Lower body of a rack for 96 pipette tips, 500,000 a year. Datum: bench centre, z up, front −y. A removable tip plate, 116 × 80 mm, sits at z 29.2 and carries 100 N; its ribs land at y 0 and x ±36. For 36 mm midway along each long side its edge is at y ±38.85, widest at z 30.2; hold it against 5 to 15 N. Tips reach z 8. The lid, 119.5 × 83.5 mm inside, laps the rim from z 34.5 to 38. Its two clips, 19.6 mm wide at x ±33, have 3.2 mm bores at y 45.35, z 34. Its back, 3.5 mm ahead of them, rests at 100° without tipping the rack. Its latch flap hangs at y −43.6; its 7 mm window ends at z 27.9. Stacking socket for the foot: 115.9 × 79.9 mm, walled only at its corners, beyond x ±45.8. Autoclaved at 121 °C; moulds without slides.

Polypropylene stands the steam and springs at the snaps, and 500,000 a year means injection moulding. The tub is 119 × 83 × 38 mm with 1.2 mm walls.

A ledge at z 29.2 carries the tip plate. One long and two cross ribs stand under the plate's own ribs, so the 100 N doesn't hang on the ledge alone. Four barbs overlap the plate's edges by 0.5 mm. Each sits over a small window through which its underside is moulded.

The 3 mm hinge pins lie at z 34, where the band is widest and the mould parts, so they need no slide. Their cheeks run down to the bench, with heels about 48 mm behind the centre; the tub's foot ends at 39.4 mm, and the extra reach resists tipping. Rails 9 mm behind the pins stop the lid.

The catch is 5.5 mm wide, to pass the 7 mm window, and its barb hangs 0.5 mm below the window's edge.

CAD program (build123d, mm):

```python
"""Base."""

from math import cos, radians, sin, tan
from build123d import *

DRAFT, RIB_DRAFT, SHUT_DRAFT = 1, 0.5, 3  # walls, ribs, and faces where the mould's halves pass each other
EDGE_R, ROOT_R = 0.5, 0.3
PLAY = 0.25  # a side, between mouldings
BASE_L, BASE_W, BASE_H, BASE_R = 119, 83, 38, 6
WALL = 1.2
BAND_Z, BAND_STEP = 28, 1.3
PARTING_Z = 34  # the band's widest line
LEDGE_Z = BAND_Z + WALL  # carries the deck
FOOT_H = 2  # the floor lies this far above the foot rim
FOOT_IN = BAND_STEP + BAND_Z * tan(radians(DRAFT))
FOOT_ARCH_R, FOOT_ARCH_H = 12, 1.5
RING_D, RING_T = 10, 0.8  # a ring round the gate meets the bench when tips are pressed on
SPRUE_D, STUB_H, DRILL_POINT = 3, 0.6, 118  # what is left of the sprue under the floor
RIB_T, BASE_RIB_X = 0.7, 36  # ribs between the rows of tips, each under one of the deck's
RECESS_W, RECESS_DEEP, BAND_RECESS_DEEP, RECESS_R = 28, 3, 1.2, 1.5
CATCH_W, CATCH_H, CATCH_OUT, CATCH_R = 5.5, 5.5, 5.5, 1
PIT_R, PIT_DEEP, PIT_OUT = 1, 0.3, 2.5
BARB_H, BARB_ROOT, BARB_CREST = 0.6, 2.25, 3.4  # under the catch, and how far they lie out from the band
NOSE_RISE, NOSE_R = 1, 3.5  # the curved ramp from the catch's nose to the barb
SNAP_X, SNAP_L, SNAP_H, SNAP_WINDOW = 8, 6, 0.5, 1.1  # four barbs over windows keep the deck in
SNAP_IN, SNAP_OUT, SNAP_LAND = 20, 30, 0.3  # their ramps, in degrees, and their crest
SNAP_Y = BASE_W / 2 - BAND_RECESS_DEEP - WALL
DECK_NOSE = 1
SNAP_Z = LEDGE_Z + DECK_NOSE + 0.1 + SNAP_H / tan(radians(SNAP_OUT))  # the barbs' crest; their ramp ends just over the deck's edge
LID_WALL = 1.1
LID_W = BASE_W + 2 * (PLAY + LID_WALL)
LID_STEP = 1
OPEN = 100
PIN_D = 3
PIN_L = 20
PIN_OUT = 2.5
HINGE_X = 33
HINGE_Y = LID_W / 2 + PIN_OUT
CHEEK_T, CHEEK_R, HEEL_OUT = 1.6, 2.2, 3  # the cheeks run down to the bench
STOP_Y, STOP_T, STOP_DEEP = 9, 1.5, 2.5  # the rail that the open lid lies on


def tier(length, width, radius, z0, z1, draft=DRAFT, inset=0, at=(0, 0)):
    """A block with round corners, less an inset all round, that narrows by its draft from z0 to z1."""
    with BuildPart() as block:
        with BuildSketch(Plane((*at, z0), (1, 0, 0), (0, 0, z1 - z0))):
            if radius:
                RectangleRounded(length - 2 * inset, width - 2 * inset, radius - inset)
            else:
                Rectangle(length - 2 * inset, width - 2 * inset)
        extrude(amount=abs(z1 - z0), taper=draft)
    return block.part


def lean(height, draft=DRAFT):
    return height * tan(radians(draft))


def upright(edges):
    return edges.filter_by(lambda edge: abs(edge.tangent_at().Z) > 0.9)


def blade(profile, width, z, up=DRAFT, down=DRAFT):
    """A profile in y and z, so wide along x at the height z."""
    box = profile.bounding_box()
    span = (width, box.size.Y + 10, 0, z)
    with BuildPart() as part:
        extrude(profile, width, both=True)
        add(tier(*span, box.max.Z + 1, up, at=(0, box.center().Y)) + tier(*span, box.min.Z - 1, down, at=(0, box.center().Y)), mode=Mode.INTERSECT)
    return part.part


def thumb_recesses(wall=0):
    """The recesses in the tub's front and back or, grown by a wall, their bulges inside."""
    with BuildPart() as pair:
        with GridLocations(0, BASE_W, 1, 2):
            add(tier(RECESS_W + 2 * (wall + lean(BAND_Z)), 2 * (FOOT_IN + RECESS_DEEP + wall), 0, 0, BAND_Z + wall))
    return pair.part


def snap_windows():
    """The slots in the recesses' shelves through which the undersides of the deck's barbs are moulded."""
    with BuildPart() as slots:
        with GridLocations(2 * SNAP_X, 2 * SNAP_Y - SNAP_WINDOW, 2, 2):
            add(tier(SNAP_L, SNAP_WINDOW, 0, BAND_Z, SNAP_Z, SHUT_DRAFT, -lean(SNAP_Z - BAND_Z, SHUT_DRAFT)))
    return slots.part


def base_room():
    """The inside of the base: six cells between ribs under the ledge, and the seat of the deck above it."""
    rib = RIB_T + 2 * lean(LEDGE_Z, RIB_DRAFT)
    with BuildPart() as room:
        add(tier(BASE_L, BASE_W, BASE_R, LEDGE_Z, FOOT_H + WALL, DRAFT, BAND_STEP + WALL))
        add(thumb_recesses(WALL), mode=Mode.SUBTRACT)
        add(tier(BASE_L, rib, 0, 0, LEDGE_Z, RIB_DRAFT), mode=Mode.SUBTRACT)
        with GridLocations(2 * BASE_RIB_X, 0, 2, 1):
            add(tier(rib, BASE_W, 0, 0, LEDGE_Z, RIB_DRAFT), mode=Mode.SUBTRACT)
        fillet(room.edges().filter_by_position(Axis.Z, 0, BAND_Z), ROOT_R)
        add(tier(BASE_L, BASE_W, BASE_R, BASE_H, LEDGE_Z, RIB_DRAFT, WALL))
        with GridLocations(0, BASE_W, 1, 2):
            add(tier(RECESS_W + 2 * WALL, BASE_W - 2 * SNAP_Y, 0, LEDGE_Z, PARTING_Z + WALL, RIB_DRAFT), mode=Mode.SUBTRACT)
    return room.part


def bracket():
    """Two cheeks from the bench up to the hinge, joined by the pin and the stop rail; the pin's axis is the x axis."""
    inside = BASE_W / 2 - FOOT_IN - WALL / 2 - HINGE_Y
    wall = PIN_OUT + LID_STEP + lean(STOP_Y, RIB_DRAFT)  # from the axis to the lid's back
    top = (wall - STOP_T / 2 + STOP_Y * cos(radians(OPEN))) / sin(radians(OPEN))
    with BuildSketch(Plane.YZ) as rail:
        SlotArc(Edge.make_line((STOP_Y, top), (STOP_Y, STOP_T / 2 - STOP_DEEP)), STOP_T)
    with BuildSketch(Plane.YZ) as cheek:
        Polygon((inside, 0), (inside, -PARTING_Z), (HEEL_OUT, -PARTING_Z), (STOP_Y + STOP_T / 4, STOP_T / 2 - STOP_DEEP), (STOP_Y, 0), align=None)
        fillet(cheek.vertices().group_by(Axis.Y)[0].sort_by(Axis.X)[-1], EDGE_R)
        Circle(CHEEK_R)
    with BuildPart() as part:
        with GridLocations(PIN_L + CHEEK_T, 0, 2, 1):
            add(blade(cheek.sketch + rail.sketch, CHEEK_T, 0, down=RIB_DRAFT))
        extrude(rail.sketch, (PIN_L + CHEEK_T) / 2, both=True)
        Cylinder(PIN_D / 2, PIN_L + CHEEK_T, rotation=(0, 90, 0))
    return part.part


front, catch_top = -BASE_W / 2, BAND_Z + CATCH_H
with BuildPart() as base:
    # Tub and band; the rim narrows again where the lid laps over it
    add(tier(BASE_L, BASE_W, BASE_R, BAND_Z, 0, DRAFT, BAND_STEP))
    add(thumb_recesses(), mode=Mode.SUBTRACT)
    fillet(upright(base.edges().filter_by_position(Axis.X, -RECESS_W, RECESS_W)), EDGE_R)
    fillet(base.faces().sort_by(Axis.Z)[0].edges(), ROOT_R)
    add(tier(BASE_L, BASE_W, BASE_R, PARTING_Z, BAND_Z))
    add(tier(BASE_L, BASE_W, BASE_R, PARTING_Z, BASE_H))
    fillet(base.faces().sort_by(Axis.Z)[-1].edges(), ROOT_R)
    with BuildPart(mode=Mode.SUBTRACT) as recess:
        with GridLocations(0, BASE_W, 1, 2):
            add(tier(RECESS_W, 2 * BAND_RECESS_DEEP, 0, BAND_Z, PARTING_Z))
        fillet(recess.edges().group_by(Axis.Z)[-1].filter_by(Axis.Y), RECESS_R)
        add(tier(CATCH_W, 4 * BAND_RECESS_DEEP, 0, PARTING_Z, BAND_Z, at=(0, front)), mode=Mode.SUBTRACT)

    # Catch, cored from below: one ramp leads from its nose to the barb
    nose, crest = (front - CATCH_OUT + lean(CATCH_H), BAND_Z + NOSE_RISE), (front - BARB_CREST, BAND_Z - BARB_H)
    with BuildSketch(Plane.YZ, mode=Mode.PRIVATE) as catch:
        with BuildLine():
            Polyline(crest, (front - BARB_ROOT, BAND_Z), (front + 1, BAND_Z), (front + 1, catch_top), (front - CATCH_OUT, catch_top), nose)
            RadiusArc(crest, nose, NOSE_R)
        make_face()
        fillet(catch.vertices().sort_by(Axis.X)[0], CATCH_R)
    add(blade(catch.sketch, CATCH_W, catch_top - CATCH_R))
    pocket = CATCH_OUT - WALL
    add(tier(CATCH_W - 2 * WALL, pocket, 0, BAND_Z - BARB_H, catch_top - WALL, at=(0, front - pocket / 2)), mode=Mode.SUBTRACT)
    with Locations((0, front - PIT_OUT, catch_top + PIT_R - PIT_DEEP)):
        Sphere(PIT_R, rotation=(90, 0, 90), mode=Mode.SUBTRACT)

    # Hinge brackets
    with Locations((0, HINGE_Y, PARTING_Z)), GridLocations(2 * HINGE_X, 0, 2, 1):
        add(bracket())

    # Inside: ledge, ribs, and the deck's barbs over their windows
    add(base_room(), mode=Mode.SUBTRACT)
    add(snap_windows(), mode=Mode.SUBTRACT)
    tip, deep = SNAP_Y - PLAY - SNAP_H, PLAY + SNAP_H + WALL / 4
    with BuildSketch(Plane.YZ, mode=Mode.PRIVATE) as barb:
        Polygon((tip + deep, SNAP_Z + SNAP_LAND + deep / lean(1, SNAP_IN)), (tip, SNAP_Z + SNAP_LAND), (tip, SNAP_Z), (tip + deep, SNAP_Z - deep / lean(1, SNAP_OUT)), align=None)
    with PolarLocations(0, 2), GridLocations(2 * SNAP_X, 0, 2, 1):
        add(blade(barb.sketch, SNAP_L, SNAP_Z, SHUT_DRAFT, -SHUT_DRAFT))

    # Foot rim, arched at each end
    with BuildPart(mode=Mode.SUBTRACT):
        add(tier(BASE_L, BASE_W, BASE_R, 0, FOOT_H, inset=FOOT_IN + WALL))
        with GridLocations(0, BASE_W, 1, 2):
            add(tier(RECESS_W + 2 * (WALL + lean(BAND_Z)), 2 * (FOOT_IN + RECESS_DEEP + WALL), 0, FOOT_H, 0), mode=Mode.SUBTRACT)
    with Locations((0, 0, FOOT_ARCH_H - FOOT_ARCH_R)):
        Cylinder(FOOT_ARCH_R, BASE_L, rotation=(0, 90, 0), mode=Mode.SUBTRACT)

    # The sprue's root, cut back deep inside a ring that ends just short of the foot
    with BuildSketch(Plane.XY.offset(FOOT_H)):
        Circle(RING_D / 2)
        Circle(RING_D / 2 - RING_T, mode=Mode.SUBTRACT)
    extrude(amount=PLAY - FOOT_H, taper=DRAFT)
    with Locations((0, 0, FOOT_H - STUB_H)):
        Cylinder(SPRUE_D / 2, STUB_H, align=(Align.CENTER, Align.CENTER, Align.MIN))
        Cone(SPRUE_D / 2, 0, SPRUE_D / 2 / lean(1, DRILL_POINT / 2), align=(Align.CENTER, Align.CENTER, Align.MIN), mode=Mode.SUBTRACT)

result = base.part
```
